- This part hangs an air cylinder under a workbench, below four pillars.
- Pillars: 16 mm across, tapped M8 at their lower ends, at the corners of an 84 mm square around the cylinder's axis. They stand on the part's top face.
- Cylinder: 65 mm square, against the underside. It has a 40 mm centring collar and four M8 threads, 16 mm deep, on a 46.5 mm square.
- The cylinder holds up a press support, so the hardest press, 2,200 N, pulls it downward.
- The assembled unit is lowered through a 150 mm round hole in the worktop.
- A 41 mm coupling with a lock nut below it moves on the axis above the part; the nut stays 24 mm clear of the top face.
- Indoors, some oil.
- Needed: 12 a year, one per bench.

The load steps outward from the cylinder's screws to the pillars, 26.5 mm along each diagonal, or 18.75 mm square to a side. The weakest section runs through the middle of the 40 mm bore, parallel to a side, where 64 mm of width is left. At 550 N a corner, two corners bend it, and a 15 mm plate sees 1,100 x 18.75 / 2,400 mm³, about 9 MPa, so 6061 is ample.

The plate is 104 mm square, which leaves 2 mm around each pillar's foot. Corners of 10 mm radius bring the diagonal to 139 mm, and it passes the 150 mm hole.

It is milled on both sides. The 40 mm bore takes the collar and puts the cylinder on the pillars' axis. The four cylinder screws are counterbored 9 mm deep from above, leaving 6 mm under their heads. The pillar holes are plain 9 mm, with screw heads underneath; a 13 mm head there clears the cylinder's side by 3 mm.

The part in CadQuery (millimetres):

```python
"""Lift flange."""

import cadquery as cq

CLEAR = {4: 4.5, 5: 5.5, 6: 6.6, 8: 9, 10: 11}
COUNTERBORE = {5: (10, 5.5), 6: (11, 7), 8: (15, 9), 10: (18, 11)}
LEAD_IN = 0.5
PILLAR_PITCH = 84
LIFT_FLANGE = (104, 15)
LIFT_TG = 46.5
LIFT_COLLAR = 40


size, t = LIFT_FLANGE

# A flat cut piece on z = 0 with round holes.
flange = (
    cq.Workplane("XY")
    .box(size, size, t, centered=(True, True, False))
    .edges("|Z")
    .fillet(10)
    .faces(">Z")
    .workplane(origin=(0, 0, t))
    .rarray(PILLAR_PITCH, PILLAR_PITCH, 2, 2)
    .hole(CLEAR[8])
)

# A fitted bore with a lead-in.
flange = (
    flange.faces(">Z")
    .workplane(origin=(0, 0, t))
    .cskHole(LIFT_COLLAR, LIFT_COLLAR + 2 * LEAD_IN, 90)
)

flange = (
    flange.faces(">Z")
    .workplane(origin=(0, 0, t))
    .rarray(LIFT_TG, LIFT_TG, 2, 2)
    .cboreHole(CLEAR[8], *COUNTERBORE[8])
)

result = flange
```
